Design one half of a toy's gearbox. A matching cover closes it on the middle plane. Datum: the output axis, on that plane; x towards the motor.

- Output gear: 18.7 mm across, with 5.4 mm journals that run on past shoulders 6 mm from the plane. It carries 58 N mm when stalled.
- Two idler gears on fixed pins, 1.5 × 16 mm, at x = 11.25 and 21. Their hubs end 5.4 mm from the plane.
- Motor: front face at x = 32.5, 20.1 mm across, 15.1 over its flats (parallel to the plane), 25 long. Front boss 6.1 mm, rear boss 9.9 mm across. This half must keep it from sliding out.
- The chassis's flat underside is 11.3 mm above the axis. It has a downward peg for a 2.6 mm hole at x = 9.5, 12 mm from the plane.

Grease inside; never opened by the child. 20,000 a year.

This half holds one end of all three gear axes in a single moulding, so the mould sets their centres, not assembly. I use ABS with 1.4 mm walls, half the box being 9 mm deep.

One output journal runs in a 5.5 mm seat here. The idler pins stand in blind seats, shut in once the cover is on. The 18.7 mm wheel has about 0.5 mm to the walls above and below.

The motor lies in a 6 mm long cradle, with its flat against a 12 mm wide strap that stops it turning. A hook at the strap's end reaches behind the end cap, so the motor can't slide back.

Two 2 × 16 mm tapping screws close the box, on one diagonal. Two dowels on the other diagonal locate the halves. The two bosses at x = 28.5 stand only 0.2 to 0.4 mm from the motor's wall. Open slots there would each need a steel blade that thin and about 7 mm tall in the mould, which would soon break. So both are filled solid from 7 mm above and below the axis out to the side walls, which leaves the steel about 1.1 mm thick. Between the bosses' holes and the motor the plastic is then about 3 mm thick and may sink slightly; the motor's face bridges that.

An ear presses onto the chassis peg. Inside corners have a 0.7 mm radius and the outside ones 2.1 mm, so the wall stays even round the bend.

CAD program (FreeCAD, mm):

```python
"""Gearbox base."""

import math

import FreeCAD as App
import Part
from FreeCAD import Vector

DRAFT = 1
SLOPE = math.tan(math.radians(DRAFT))
LEAD, LAND = 0.3, 1.8  # lead-in chamfer, and the straight length of a moulded seat
CORNER = 0.7  # inside radius between the gearbox's walls
BOX_MODULE = 0.5
SMALL_TEETH = 9
OUTPUT_TEETH = 36
MIDDLE_TEETH = 30
MIDDLE_X = BOX_MODULE * (OUTPUT_TEETH + SMALL_TEETH) / 2
CROWN_X = MIDDLE_X + BOX_MODULE * (MIDDLE_TEETH + SMALL_TEETH) / 2
AXLE_D = 1.5
AXLE_L = 16
GEAR_END = 5.4
OUTPUT_JOURNAL = 5.4
BOX_PLAY, END_PLAY, THRUST_PLAY = 0.1, 0.15, 0.05  # on the gears' bearings, at their ends, and behind the crown gear
CASE_FRONT, CASE_BACK, CASE_HALF, CASE_TOP, CASE_WALL = -12.5, 38.5, 9, 11.3, 1.4
CASE_SCREWS, CASE_DOWELS = [(-9.9, 8.7), (28.5, -8.7)], [(-9.9, -8.7), (28.5, 8.7)]
EAR_X, EAR_Y, EAR_TIP, EAR_T, EAR_HOLE = 9.5, 12, 15, 2.1, 2.6  # ears that press onto the chassis
SCREW_D, SCREW_L = 2, 16
MOTOR_X = 32.5
MOTOR_D = 20.1
MOTOR_L = 25
MOTOR_BOSS = 6.1
MOTOR_TAIL = (9.9, 2.3)


def polygon(points):
    """A closed wire through the points."""
    points = [Vector(*p) for p in points]
    return Part.makePolygon(points + points[:1])


def turned(*profile):
    """Revolves (diameter, z) points about z."""
    points = [(0, 0, profile[0][1]), *((d / 2, 0, z) for d, z in profile), (0, 0, profile[-1][1])]
    return Part.Face(polygon(points)).revolve(Vector(0, 0, 0), Vector(0, 0, 1), 360)


def boss(d, root, tip, draft=DRAFT):
    """A drafted round boss or cored hole, d across at its tip."""
    return turned((d + 2 * abs(tip - root) * math.tan(math.radians(draft)), root), (d, tip))


def peg(d, root, tip, free=0):
    """A peg with a lead-in, shaped like its seat, whose mouth lies free from the root."""
    way, length, straight = math.copysign(1, tip - root), abs(tip - root) - LEAD, free + LEAD + LAND
    nose = d - 2 * SLOPE * max(length - straight, 0)
    steps = [(d, 0), *([(d, straight)] if length > straight else []), (nose, length), (nose - 2 * LEAD, length + LEAD)]
    return turned(*((size, root + way * z) for size, z in steps))


def seat(d, mouth, floor):
    """A hole with a lead-in and a straight land."""
    way, depth = math.copysign(1, floor - mouth), abs(floor - mouth)
    rest = max(depth - LEAD - LAND, 0)
    steps = [(d + 2 * LEAD, 0), (d, LEAD), *([(d, LEAD + LAND)] if rest else []), (d - 2 * SLOPE * rest, depth)]
    return turned(*((size, mouth + way * z) for size, z in steps))


def block(x0, x1, y0, y1, root, tip, draft=DRAFT):
    """A drafted block, x0 to x1 by y0 to y1 at its tip."""
    grow = abs(tip - root) * math.tan(math.radians(draft))
    (x0, x1), (y0, y1) = sorted((x0, x1)), sorted((y0, y1))
    ends = [polygon([(x0 - g, y0 - g, z), (x1 + g, y0 - g, z), (x1 + g, y1 + g, z), (x0 - g, y1 + g, z)]) for g, z in ((grow, root), (0, tip))]
    return Part.makeLoft(ends, True, True)


CASE_INSIDE = CASE_HALF - CASE_WALL


def case_body(inset, back):
    """Half the gearbox as a solid with rounded edges, inset from its outside and square at x = back."""
    top = CASE_HALF - inset
    narrow = inset + top * SLOPE
    body = block(CASE_FRONT + narrow, back - top * SLOPE, narrow - CASE_TOP, CASE_TOP - narrow, 0, top)
    edges = [e for e in body.Edges if e.CenterOfMass.z > 1 and e.CenterOfMass.x < back - 1]
    return body.makeFillet(CORNER + CASE_WALL - inset, edges)


def case_half(up, crown_play):
    """What both gearbox halves share: they meet on z = 0, and up is the sign of y towards the chassis."""
    top = CASE_TOP - 0.3
    ear = (6.4, 0, CASE_INSIDE - CORNER), (6.4, 0, CASE_HALF), (3.4, 0.1, EAR_TIP)  # half its length, its draft, height
    sections = [polygon([(EAR_X + a * reach, up * (top - edge if b else top - EAR_T + edge), z) for a, b in ((-1, 0), (1, 0), (1, 1), (-1, 1))]) for reach, edge, z in ear]
    half = case_body(0, CASE_BACK).fuse(Part.makeLoft(sections, True, True)).removeSplitter()
    tips = [e for e in half.Edges if abs(e.CenterOfMass.z - EAR_TIP) < 0.01 and abs(e.CenterOfMass.x - EAR_X) > 1]
    half = half.makeFillet(2, tips)

    inner = CASE_TOP - CASE_WALL - 0.15
    room = block(CASE_FRONT + CASE_WALL + 0.15, MOTOR_X - CASE_WALL - 0.2, -inner, inner, 0, CASE_INSIDE)
    room = room.makeFillet(CORNER, [e for e in room.Edges if e.CenterOfMass.z > 1])
    half = half.cut(room)

    # the motor's can, under a flat roof and behind a drafted wall
    side = polygon([
        (MOTOR_X, -MOTOR_D, 0),
        (CASE_BACK + 1, -MOTOR_D, 0),
        (CASE_BACK + 1, -MOTOR_D, CASE_INSIDE),
        (MOTOR_X + 0.6 * SLOPE * CASE_INSIDE, -MOTOR_D, CASE_INSIDE),
    ])
    can = Part.makeCylinder(MOTOR_D / 2 + 0.05, MOTOR_L, Vector(MOTOR_X - 1, 0, 0), Vector(1, 0, 0))
    half = half.cut(can.common(Part.Face(side).extrude(Vector(0, 2 * MOTOR_D, 0))))
    half = half.cut(Part.makeCylinder((MOTOR_BOSS + 0.1) / 2, 3, Vector(MOTOR_X + 1, 0, 0), Vector(-1, 0, 0)))

    added, holes = [], []
    for x, z in CASE_SCREWS + CASE_DOWELS:
        post = turned((4.3, 0), (4.46, CASE_INSIDE))
        if x < 0:  # keeps the seam inside the end wall
            post.rotate(Vector(0, 0, 0), Vector(0, 0, 1), 180)
        cap = turned((4.46, CASE_INSIDE), (4.4, CASE_HALF))  # it rises through the rounded edge, as a flat seat
        added += [s.translated(Vector(x, up * z, 0)) for s in (post, cap)]
    for s in (-1, 1):  # fills the slot between each rear boss and the motor's wall, too thin for the mould's steel
        added.append(block(CASE_SCREWS[1][0], MOTOR_X - 1, s * 7, s * (CASE_TOP - 1), CASE_HALF - 1, 0))
    for x, play in ((MIDDLE_X, END_PLAY), (CROWN_X, crown_play)):
        added.append(boss(4, CASE_INSIDE, GEAR_END + play).translated(Vector(x, 0, 0)))
        holes.append(seat(AXLE_D, GEAR_END + play, AXLE_L / 2 + 0.05).translated(Vector(x, 0, 0)))
    added.append(boss(OUTPUT_JOURNAL + 2.6, CASE_INSIDE, GEAR_END + 0.6 + END_PLAY))
    holes.append(seat(OUTPUT_JOURNAL + BOX_PLAY, GEAR_END + 0.6 + END_PLAY, CASE_HALF))
    ear_hole = seat(EAR_HOLE, top, top - EAR_T - 0.1)
    ear_hole.Placement = App.Placement(Vector(EAR_X, 0, EAR_Y), App.Rotation(Vector(0, 0, 1), Vector(0, up, 0)))
    holes.append(ear_hole)
    return half.fuse(added).removeSplitter().cut(holes)


end = MOTOR_X + MOTOR_L + 0.25
base = case_half(-1, 2 * END_PLAY - THRUST_PLAY)
added = [
    block(CASE_BACK - 1, end + CASE_WALL, -6, 6, CASE_INSIDE, CASE_HALF, draft=0),  # strap along the motor
    block(end + 0.05, end + CASE_WALL - 0.05, -4.5, 4.5, CASE_INSIDE, MOTOR_TAIL[0] / 2 + 0.3, draft=0.7),  # hook behind its end cap
]
holes = []
for x, z in CASE_SCREWS:
    holes.append(seat(0.8 * SCREW_D, 0, SCREW_L - CASE_HALF + 0.7).translated(Vector(x, -z, 0)))
for x, z in CASE_DOWELS:
    added.append(peg(1.9, 0, -2.5).translated(Vector(x, -z, 0)))
    holes.append(boss(1.6, CASE_HALF, 1.5).translated(Vector(x, -z, 0)))

result = base.fuse(added).removeSplitter().cut(holes).removeSplitter()
Part.show(result)
```
